- Bearing cup between a steel ball and an aluminium socket, on a rod that swings several times a second.
- Datum: the ball's middle, opening toward +z.
- Ball: 17 mm, of hardened and tempered stainless steel, on a 7 mm neck that leans up to 39° from the cup's axis.
- Socket: bore 21.0, from z = 3.5 to -10, bottom corner of radius 5; a groove 21.7 across from z = -2.7 to -4.3; behind the bottom a recess 10.5 across and 1.5 deep, from which a 5 mm hole leads out through the socket.
- A spring presses ball and cup together with 150 N. Rod loads act across the axis: 560 N in the cycle, 750 N for an instant.
- No grease; carton dust and damp.
- It is the wear part: a fitter must get it out and a new one in on site, and it must not creep loose.
- Yearly need: 1,440, plus spares.

Acetal runs dry on hardened steel and turns cleanly, so cup, seat and ring come from bar in one chucking.

The outside is 21.08, a press of 0.08. That closes the cup by as much, so I cut it to 17.16 and it ends with 0.08 of play on the ball. The wall is about 2.

Past the middle the cup goes on straight for 3.2, and a lead-in of 0.3 ends it at 3.5. A load across the axis then still finds a wall beside the ball, while the neck can lean about 47° before it touches the lip. For 750 N I estimate a peak of 32 MPa, against a yield near 65; this is still to be tested.

A press fit alone would relax as acetal creeps. A ring 0.25 high, steep toward the opening, snaps into the socket's groove. A 6.5 mm hole in the crown lets dust out and the puller's hook in.

The model, in CadQuery:

```python
"""Socket liner."""

from math import sqrt
import cadquery as cq

BALL_D = 17
BALL_PLAY = 0.08  # with the liner pressed in
SOCKET_LIP = 3.5
LINER_D, LINER_DEPTH, LINER_CORNER, LINER_HOLE, LINER_PRESS, LINER_LEAD_IN = 21, 10, 5, 6.5, 0.08, 0.3
CUP_D = BALL_D + BALL_PLAY + LINER_PRESS  # as cut: pressing the liner in closes its cup by the whole interference
BARB_H = 0.25
BARB_AT = -2.7
BARB_L = 1.6


def liner_body(diameter):
    """The liner's outside, about the ball's middle and open toward +z."""
    return (
        cq.Workplane("XY", origin=(0, 0, -LINER_DEPTH))
        .circle(diameter / 2)
        .extrude(SOCKET_LIP + LINER_DEPTH)
        .faces("<Z")
        .edges()
        .fillet(LINER_CORNER)
    )


def liner_barb():
    """(radius, z) of the liner's ring, from its steep side to the end of its lead-in."""
    seat = (LINER_D + LINER_PRESS) / 2
    return [(seat, BARB_AT), (seat + BARB_H, BARB_AT - BARB_H), (seat + BARB_H, BARB_AT - 2 * BARB_H), (seat, BARB_AT - BARB_L)]


r = CUP_D / 2
barb = cq.Workplane("XZ").polyline(liner_barb()).close().revolve(360, (0, 0), (0, 1))

foot = (LINER_HOLE / 2, -sqrt(r**2 - (LINER_HOLE / 2) ** 2))
cup = (
    cq.Workplane("XZ")
    .moveTo(*foot)
    .threePointArc((r * sqrt(0.5), -r * sqrt(0.5)), (r, 0))
    .lineTo(r, SOCKET_LIP - LINER_LEAD_IN)
    .lineTo(r + LINER_LEAD_IN, SOCKET_LIP)
    .lineTo(0, SOCKET_LIP)
    .lineTo(0, -LINER_DEPTH)
    .lineTo(foot[0], -LINER_DEPTH)
    .close()
    .revolve(360, (0, 0), (0, 1))
)

result = liner_body(LINER_D + LINER_PRESS).union(barb).cut(cup)
```
